Inside a robot's chest, one upright panel has to hold about 1 kg of electronics on both faces and carry the front chest shell and the back cover. It bolts to two lugs on the mast, whose rear faces lie 36 mm behind the robot's middle, each with two M6 threads 64 mm apart, at 785 and 985 mm above the floor. The chest shell brings M5 threads to the same plane, 136 mm out at 790 and 158 mm out at 982 mm height, and must shift by 1.5 mm to line up with the arms. The back cover needs M4 pillars 68 mm out at 790 and 988 mm. A visitor may push the chest with 70 N. The shells leave 155 mm to each side at the bottom and 180 mm at the top. Yearly quantity: 30.

All fixings lie in one plane, so a flat sheet with holes does most of the work: 5052, 2 mm thick, cut by laser and bent twice. Units can then sit on both faces, and the metal spreads their heat.

A plain 2 mm sheet would flex when someone pushes the chest. Flanges along the top and bottom edges, 16 mm deep overall and 220 mm long, stiffen it across the mast. The panel is 240 mm high. It widens from 294 mm at the bottom to 344 mm at the top, to reach the upper chest screws inside the shell.

- The chest's four holes are 8.5 mm for M5, so the shell can shift by 1.75 mm under thick washers.
- The back cover's pillars screw into M4 press nuts.
- Three 18 mm holes with rubber grommets pass cables from one face to the other.
- Circuit boards stand on pressed-in standoffs.

The part in CadQuery (millimetres):

```python
"""Tray."""

import cadquery as cq


def grid(du, dv, centre=(0, 0)):
    return [(centre[0] + a * du / 2, centre[1] + b * dv / 2) for a in ((1, -1) if du else (0,)) for b in ((1, -1) if dv else (0,))]


def both(*spots):
    return [(side * u, v) for u, v in spots for side in (1, -1)]


CLEAR = {3: 3.4, 4: 4.5, 5: 5.5, 6: 6.6}
CLINCH = {4: (5.4, 7.9, 2), 5: (6.4, 8.7, 2), 6: (8.7, 11, 4)}  # hole, body, height
BEND_R = {2: 2, 3: 4, 4: 5, 5: 6}  # inside radius, by thickness
TUBE = 40
MAST_Y = 8
LUG, LUG_HOLES = (88, 24, 8), grid(64, 0)
TRAY_LUG_Z = (785, 985)
LUG_Y = MAST_Y + TUBE / 2 + LUG[2]
TRAY_T, TRAY_Z = 2, (765, 1005)
CHEST_SCREWS, COVER_PILLARS = both((136, 790), (158, 982)), both((68, 790), (68, 988))
CHEST_SCREW_HOLE = 8.5  # M5 screws float by 1.75 mm under large washers, so the chest is centred on the shoulder hubs
GROMMETS, GROMMET_HOLE = [(-40, 894), (-72, 894), (128, 834)], 18
BOARD_RIM = 5
POWER_BOARD, POWER_AT = (110, 80), (-72, 840)
CONTROL_BOARD, CONTROL_AT = (110, 70), (-72, 943)
COMPUTER, COMPUTER_AT = (110, 80, 32), (72, 937)
RELAY, RELAY_AT = (70, 50, 40), (72, 822)
WHEEL_DRIVER, WHEEL_DRIVER_AT = (90, 50, 28), [(-90, 932), (-90, 835)]
CONVERTER, CONVERTER_AT = (45, 24, 20), {12: (100, 783), 5: (-120, 882), 6: (-100, 783)}
AMPLIFIER, AMPLIFIER_AT = (50, 40, 15), (50, 872)
ADAPTER, ADAPTER_AT = (60, 30, 16), (112, 872)


def upright(y):
    """The plane at y that looks forward."""
    return cq.Workplane("XZ", origin=(0, y, 0))


def about(centres, spots):
    return [(cu + u, cv + v) for cu, cv in centres for u, v in spots]


def unit_holes(size):
    return grid(size[0] - 10, 0)


def board_holes(size):
    return grid(size[0] - 2 * BOARD_RIM, size[1] - 2 * BOARD_RIM)


REAR_UNIT_SCREWS = about([COMPUTER_AT], unit_holes(COMPUTER)) + about([RELAY_AT], unit_holes(RELAY))
FRONT_UNIT_SCREWS = (about(WHEEL_DRIVER_AT, unit_holes(WHEEL_DRIVER)) + about(CONVERTER_AT.values(), unit_holes(CONVERTER))
                     + about([AMPLIFIER_AT], unit_holes(AMPLIFIER)) + about([ADAPTER_AT], unit_holes(ADAPTER)))


def lug_holes(*heights):
    return about([(0, z) for z in heights], LUG_HOLES)


low, high = TRAY_Z
half = [(110, low - 1), (110, low + 6), (147, low + 6), (149, 890), (172, high - 25), (172, high - 6), (110, high - 6), (110, high + 1)]
outline = upright(60).polyline(half + [(-x, z) for x, z in half[::-1]]).close().extrude(40)

# the folded sheet, bent at its inside and outside corners
section = [(52, low), (LUG_Y, low), (LUG_Y, high), (52, high),
           (52, high - TRAY_T), (LUG_Y + TRAY_T, high - TRAY_T), (LUG_Y + TRAY_T, low + TRAY_T), (52, low + TRAY_T)]
sheet = (
    cq.Workplane("YZ").polyline(section).close().extrude(200, both=True)
    .edges("|X").edges(">>Y[1]").fillet(BEND_R[TRAY_T])
    .edges("|X").edges("<Y").fillet(BEND_R[TRAY_T] + TRAY_T)
)

tray = (
    sheet.intersect(outline)
    .copyWorkplane(upright(LUG_Y))
    .pushPoints(lug_holes(*TRAY_LUG_Z)).hole(CLEAR[6], TRAY_T)
    .pushPoints(CHEST_SCREWS).hole(CHEST_SCREW_HOLE, TRAY_T)
    .pushPoints(COVER_PILLARS).hole(CLINCH[4][0], TRAY_T)
    .pushPoints(GROMMETS).hole(GROMMET_HOLE, TRAY_T)
    .pushPoints(about([POWER_AT], board_holes(POWER_BOARD)) + about([CONTROL_AT], board_holes(CONTROL_BOARD))).hole(4.2, TRAY_T)
    .pushPoints(REAR_UNIT_SCREWS + FRONT_UNIT_SCREWS).hole(CLEAR[3], TRAY_T)
)

result = tray
```
